Holds an air cylinder and a vacuum feedthrough under a chamber floor, with the rod at 45° to it. Datum: where rod axis and floor cross; plus is into the chamber.
- Floor: M6 holes in two rows 114 mm apart, at -67, -20.5, 30.5 and 77 mm along the lean; 2.62 mm O-ring on a 118 x 98 mm track centred at 13 mm.
- Cylinder: 98 mm square, face at -64 mm, 42 mm nose 5 mm long, four 3/8-16 bolts on a 77 mm square reaching 14.2 mm in.
- Feedthrough: 49 mm foot at +22 mm on a 41 x 2 O-ring. A 50 mm sleeve stands on the foot, from +23 mm up. A 26 mm guide tube enters from the air side; its 40.5 mm flange seats at +10 mm under four M4 screws on a 33.5 mm circle. A 2.5 mm pin, 16.75 mm off axis, clocks it.
- Rod coupling at -46 to -16 mm, reached from one side; guard and three cable saddles on M3 screws.
- Thrust 5.0 kN; vacuum-tight; 400 a year.

The flange stands at 45° to the boss and the cylinder pad, and a joint between flange and boss could leak. One A356 sand casting avoids that. It is heat treated, machined on its working faces and impregnated against pores.

Two side walls, 19 mm thick, join pad and flange. The cylinder bolts run into them, so the thrust, about 1.26 kN a bolt, goes straight up the walls. The 60 mm pocket between them is cored and open on one side for the coupling.

From the pad a 41.5 mm well runs up to the tube's seat, so the 40.5 mm flange passes through. The 26 mm bore above has a 0.5 mm chamfer, which clears the radius at the tube's shoulder.

The flange is 156 x 128 x 14 mm. Its O-ring groove is 2 mm deep and squeezes the cord 24 percent. The boss groove is 1.5 mm deep, and its outer wall backs the ring against the air inside. A shallow notch from the flange's edge lets a leak tester reach the seal. Cast sides have 1° of draft.

CAD program (FreeCAD, mm):

```python
"""Bracket, drawn from the brief's datum with z square to the floor, into the chamber.

The product's frame has z along the rod; its heights start at the cylinder's foot, 156 mm below the datum.
"""

import FreeCAD as App
import Part
from FreeCAD import Vector
from math import cos, radians, sin, tan

PRESS = 0.02  # under size for the dowel's hole
LEAD = 0.5  # lead-in and edge break
BODY_H = 92
BOLT_SQUARE = 77
BOLT_D = 9.525
NOSE_D = 42
SLOPE, FACE_Z, DRAFT = 45, 156, 1
ON_SLOPE = App.Placement(Vector(0, 0, FACE_Z), App.Rotation(Vector(0, 1, 0), -SLOPE))
UPRIGHT = ON_SLOPE.inverse()
FLANGE_L, FLANGE_W, FLANGE_T, FLANGE_X, FLANGE_R, FLANGE_EDGE = 156, 128, 14, 5, 4, 0.8
SCALLOPS, SCALLOP_T, SCALLOP_R = ((-49.5, 35), (0, 37.5), (49.5, 35)), 9, 3.5  # middle, length
MOUNT_X, MOUNT_Y, MOUNT_D, SPOT_D, SPOT_DEPTH = (-72, -25.5, 25.5, 72), 57, 6.6, 11, 1.5
TRACK_X, TRACK_L, TRACK_W, TRACK_R = 13, 118, 98, 7  # centre line of the O-ring
TRACK_GROOVE = 3.6
TRACK_DEPTH = 2
NOTCH_X, NOTCH_Y, NOTCH_W = 23, -51.5, 3
PAD_X0, PAD_X1, WALL_W, WALL_EDGE, CAST_R = -46.5, 47.5, 98, 1.5, 3
LUG_X, LUG_Z0, LUG_Z1, LUG_R, NECK_R = 65.5, 123.5, 136, 8, 10
BOSS_X, BOSS_W, BOSS_Z, BOSS_R, BOSS_FOOT, BOSS_H, SLEEVE_SPOT = -28.5, 58, 178, 11, 4, 32.5, 52
POCKET_W, POCKET_Z, POCKET_R = 60, 104, 5
WELL_D, WELL_Z, PILOT_H = 41.5, 166, 7
BOLT_DRILL, BOLT_TAP, BOLT_DEPTH = 8, 16.6, 19.1
GUARD_Z = 93
GUARD_HOLES = ((5, -15), (5, 15))
TUBE_D = 26
FACE_GROOVE = (39.6, 45, 1.5)  # inside, outside, depth; the ring lies on the outer wall
GUIDE_PCD = 33.5
GUIDE_HOLE = 4.5
GUIDE_PIN_D = 2.5
SADDLE_X, SADDLE_Z, LUG_SADDLE_Y, LUG_SADDLE_Z = 11, 104, 39.5, 130
SADDLE_SCREW = 3
SADDLE_DRILL = 2.5
SADDLE_TAP = 7
SADDLE_DEPTH = 9
BOLTS = [(i * BOLT_SQUARE / 2, j * BOLT_SQUARE / 2) for i, j in ((-1, -1), (1, -1), (1, 1), (-1, 1))]
MOUNTS = [(FLANGE_X + x, side * MOUNT_Y) for side in (-1, 1) for x in MOUNT_X]
GUIDE_SCREWS = [(GUIDE_PCD / 2 * cos(radians(a)), GUIDE_PCD / 2 * sin(radians(a))) for a in (45, 135, 225, 315)]
GUIDE_PIN_AT = (-GUIDE_PCD / 2, 0)
SEAT_X, _, SEAT_Z = UPRIGHT.multVec(Vector(SADDLE_X, 0, SADDLE_Z))
TO_X = App.Rotation(Vector(0, 1, 0), 90)
SADDLE_SEATS = [  # on the bracket, z out of the metal
    App.Placement(
        Vector(SEAT_X, -WALL_W / 2 - SEAT_Z * tan(radians(DRAFT)), SEAT_Z),
        App.Rotation(Vector(1, 0, 0), 90 + DRAFT),
    ),
    *[UPRIGHT * App.Placement(Vector(LUG_X, side * LUG_SADDLE_Y, LUG_SADDLE_Z), TO_X) for side in (-1, 1)],
]
GUARD_SEATS = [UPRIGHT * App.Placement(Vector(PAD_X1, y, GUARD_Z + x), TO_X) for x, y in GUARD_HOLES]


def placed(shape, placement=UPRIGHT):
    """Moves a shape onto the bracket, from the product's frame unless another is given."""
    shape.Placement = placement * shape.Placement
    return shape


def cylinders(d, z0, z1, at):
    """Cylinders along z, at each point."""
    return Part.makeCompound([Part.makeCylinder(d / 2, z1 - z0, Vector(x, y, z0)) for x, y in at])


def disc(d, z0, z1, at=((0, 0),)):
    """A round feature along the product's z axis, at each point."""
    return placed(cylinders(d, z0, z1, at))


def ring(outer, inner, z0, z1):
    return disc(outer, z0, z1).cut(disc(inner, z0, z1))


def tapped(seat, d, thread, drill, depth):
    """A blind tapped hole at a seat."""
    hole = Part.makeCylinder(d / 2, thread, Vector(0, 0, -thread))
    return placed(hole.fuse(Part.makeCylinder(drill / 2, depth, Vector(0, 0, -depth))), seat)


def below_face(x, depth):
    """The product's z at x, so far under the flange's face."""
    return FACE_Z + x * tan(radians(SLOPE)) - depth / cos(radians(SLOPE))


def upright(edge):
    """The middle of an edge of the bracket, in the product's frame."""
    return ON_SLOPE.multVec(edge.CenterOfMass)


def across(points, width):
    """An outline in the product's side view, as wide as given about the middle."""
    corners = [Vector(x, -width / 2, z) for x, z in points]
    face = Part.Face(Part.makePolygon(corners + corners[:1]))
    return placed(face.extrude(Vector(0, width, 0)))


def corner(shape, point):
    """The edge that runs across the bracket at a point of the side view."""
    x, z = point
    return min(shape.Edges, key=lambda e: (upright(e) - Vector(x, 0, z)).Length)


def side_edges(shape):
    """The edges round the two outermost faces across the bracket."""
    faces = sorted(shape.Faces, key=lambda f: f.CenterOfMass.y)
    return faces[0].Edges + faces[-1].Edges


def drafted(width, draft):
    """A long bar with drafted sides, which has its width at the flange's face."""
    half, lean = width / 2, FLANGE_W * tan(radians(draft))
    corners = [
        Vector(-FLANGE_L, -half - lean, -FLANGE_W),
        Vector(-FLANGE_L, half + lean, -FLANGE_W),
        Vector(-FLANGE_L, half - lean, FLANGE_W),
        Vector(-FLANGE_L, -half + lean, FLANGE_W),
    ]
    return Part.Face(Part.makePolygon(corners + corners[:1])).extrude(Vector(2 * FLANGE_L, 0, 0))


def above(z):
    """All the room over a height on the flange."""
    return Part.makeBox(2 * FLANGE_L, 2 * FLANGE_L, FLANGE_L, Vector(-FLANGE_L, -FLANGE_L, z))


def rectangle(x, y, length, width, z):
    """A level rectangle about a point."""
    corners = [Vector(x + i * length / 2, y + j * width / 2, z) for i, j in ((-1, -1), (1, -1), (1, 1), (-1, 1))]
    return Part.makePolygon(corners + corners[:1])


def round_outline(x, length, width, r, z):
    """A level rectangle with round corners."""
    dx, dy = length / 2 - r, width / 2 - r
    arcs = [
        Part.makeCircle(r, Vector(x + i * dx, j * dy, z), Vector(0, 0, 1), a, a + 90)
        for i, j, a in ((1, 1, 0), (-1, 1, 90), (-1, -1, 180), (1, -1, 270))
    ]
    lines = [
        Part.makeLine(a.valueAt(a.LastParameter), b.valueAt(b.FirstParameter))
        for a, b in zip(arcs, arcs[1:] + arcs[:1])
    ]
    return Part.Wire([edge for pair in zip(arcs, lines) for edge in pair])


def rounded(x, length, width, r, depth, taper=0):
    """A plate with round corners, down from the flange's face."""
    top = round_outline(x, length, width, r, 0)
    if not taper:
        return Part.Face(top).extrude(Vector(0, 0, -depth))
    inset = depth * tan(radians(taper))
    foot = round_outline(x, length - 2 * inset, width - 2 * inset, r - inset, -depth)
    return Part.makeLoft([top, foot], True, True)


def bracket_boss(stock):
    """The flange with its boss, whose top is level in the product and stands so much higher."""
    post = placed(Part.makeBox(FLANGE_L / 2, FLANGE_W, FLANGE_L, Vector(BOSS_X, -FLANGE_W / 2, POCKET_Z)))
    post = post.common(drafted(BOSS_W, DRAFT))
    post = post.makeFillet(BOSS_R, [e for e in post.Edges if e.Length > FLANGE_W and upright(e).x < 0])
    post = post.common(above(-1))

    boss = rounded(FLANGE_X, FLANGE_L, FLANGE_W, FLANGE_R, FLANGE_T, DRAFT).fuse(post).removeSplitter()
    foot = []
    for edge in boss.Edges:
        middle = edge.CenterOfMass
        if abs(middle.x) < BOSS_W and abs(middle.y) < BOSS_W and abs(middle.z) < 0.1:
            foot.append(edge)
    boss = boss.makeFillet(BOSS_FOOT, foot)

    top = placed(Part.makeBox(FLANGE_L, FLANGE_W, FLANGE_L, Vector(-FLANGE_L / 2, -FLANGE_W / 2, BOSS_Z + stock)))
    return boss.cut(top.common(above(0))).cut(above(BOSS_H + stock)).removeSplitter()


def bracket_blank(stock=0):
    """The casting's outside, drawn square to the flange, with stock on the pad and the boss."""
    lean = tan(radians(SLOPE + DRAFT))
    neck_x = (LUG_Z1 + LUG_X * lean - below_face(0, FLANGE_T)) / (1 + lean)
    neck = (neck_x, below_face(neck_x, FLANGE_T))
    outline = [
        (PAD_X0, BODY_H - stock),
        (PAD_X1, BODY_H - stock),
        (PAD_X1, LUG_Z0),
        (LUG_X, LUG_Z0),
        (LUG_X, LUG_Z1),
        neck,
        *[(x, below_face(x, depth)) for x, depth in ((PAD_X1, FLANGE_T), (PAD_X1, CAST_R), (PAD_X0, CAST_R))],
    ]
    walls = across(outline, WALL_W)
    walls = walls.makeFillet(NECK_R, [corner(walls, neck)])
    walls = walls.makeFillet(LUG_R, [corner(walls, (PAD_X1, LUG_Z0))])
    walls = walls.common(drafted(WALL_W, -DRAFT))
    edges = [e for e in side_edges(walls) if e.CenterOfMass.z < -FLANGE_T - 1 and upright(e).x > neck_x]
    walls = walls.makeFillet(WALL_EDGE, edges)

    part = bracket_boss(stock)
    spread = 2 * FLANGE_T * tan(radians(DRAFT))
    for x, length in SCALLOPS:
        for side in (-1, 1):
            y = side * (WALL_W / 2 - SCALLOP_T * tan(radians(DRAFT)) + FLANGE_T)
            top = rectangle(FLANGE_X + x, y, length, 2 * FLANGE_T, -SCALLOP_T)
            foot = rectangle(FLANGE_X + x, y, length + spread, 2 * FLANGE_T + spread, -SCALLOP_T - FLANGE_T)
            scallop = Part.makeLoft([top, foot], True, True)
            part = part.cut(scallop.makeFillet(SCALLOP_R, scallop.Edges))
    return part.fuse(walls).removeSplitter()


def bracket_pocket():
    """The cored room between the side walls, open toward the lugs."""
    reach = LUG_X + 10
    tip = (POCKET_Z - below_face(0, FLANGE_T), POCKET_Z)
    pocket = across([tip, (reach, POCKET_Z), (reach, below_face(reach, FLANGE_T))], POCKET_W)
    pocket = pocket.makeFillet(POCKET_R, [corner(pocket, tip)])
    return pocket.makeFillet(CAST_R, [e for e in side_edges(pocket) if upright(e).x < reach - 1])


def track(width, depth):
    """A groove along the flange O-ring's centre line."""
    outer = rounded(TRACK_X, TRACK_L + width, TRACK_W + width, TRACK_R + width / 2, depth)
    inner = rounded(TRACK_X, TRACK_L - width, TRACK_W - width, TRACK_R - width / 2, depth)
    return outer.cut(inner)


part = bracket_blank().cut(bracket_pocket()).removeSplitter()
face = max(part.Faces, key=lambda f: f.Area)
part = part.makeChamfer(FLANGE_EDGE, face.OuterWire.Edges)
part = part.cut(track(TRACK_GROOVE, TRACK_DEPTH))

part = part.cut(cylinders(MOUNT_D, -(FLANGE_T + CAST_R), 0, MOUNTS))
part = part.cut(cylinders(SPOT_D, SPOT_DEPTH - FLANGE_T - CAST_R, SPOT_DEPTH - FLANGE_T, MOUNTS))

inner, outer, depth = FACE_GROOVE
part = (
    part.cut(disc(NOSE_D, BODY_H, BODY_H + PILOT_H))
    .cut(disc(WELL_D, BODY_H, WELL_Z))
    .cut(disc(TUBE_D, WELL_Z, BOSS_Z))
    # clears the radius at the guide tube's shoulder
    .cut(placed(Part.makeCone(TUBE_D / 2 + LEAD, TUBE_D / 2, LEAD, Vector(0, 0, WELL_Z))))
    .cut(disc(SLEEVE_SPOT, BOSS_Z, BOSS_Z + 10))
    .cut(ring(outer, inner, BOSS_Z - depth, BOSS_Z))
    .cut(disc(GUIDE_HOLE, WELL_Z, BOSS_Z, GUIDE_SCREWS))
    .cut(disc(GUIDE_PIN_D - PRESS, WELL_Z, BOSS_Z, [GUIDE_PIN_AT]))
    .cut(disc(BOLT_D, BODY_H, BODY_H + BOLT_TAP, BOLTS))
    .cut(disc(BOLT_DRILL, BODY_H, BODY_H + BOLT_DEPTH, BOLTS))
)

# leak-test notch from the edge to the groove
left = Vector(NOTCH_X - NOTCH_W / 2, NOTCH_Y, BOSS_Z)
right = Vector(NOTCH_X + NOTCH_W / 2, NOTCH_Y, BOSS_Z)
out = Vector(0, -(FLANGE_W + 2 * NOTCH_Y), 0)
end = Part.Arc(left, Vector(NOTCH_X, NOTCH_Y + NOTCH_W / 2, BOSS_Z), right).toShape()
sides = Part.makePolygon([right, right + out, left + out, left])
notch = Part.Face(Part.Wire([end] + sides.Edges)).extrude(Vector(0, 0, 10))
part = part.cut(placed(notch))

for seat in SADDLE_SEATS + GUARD_SEATS:
    part = part.cut(tapped(seat, SADDLE_SCREW, SADDLE_TAP, SADDLE_DRILL, SADDLE_DEPTH))

result = part.removeSplitter()
Part.show(result)
```
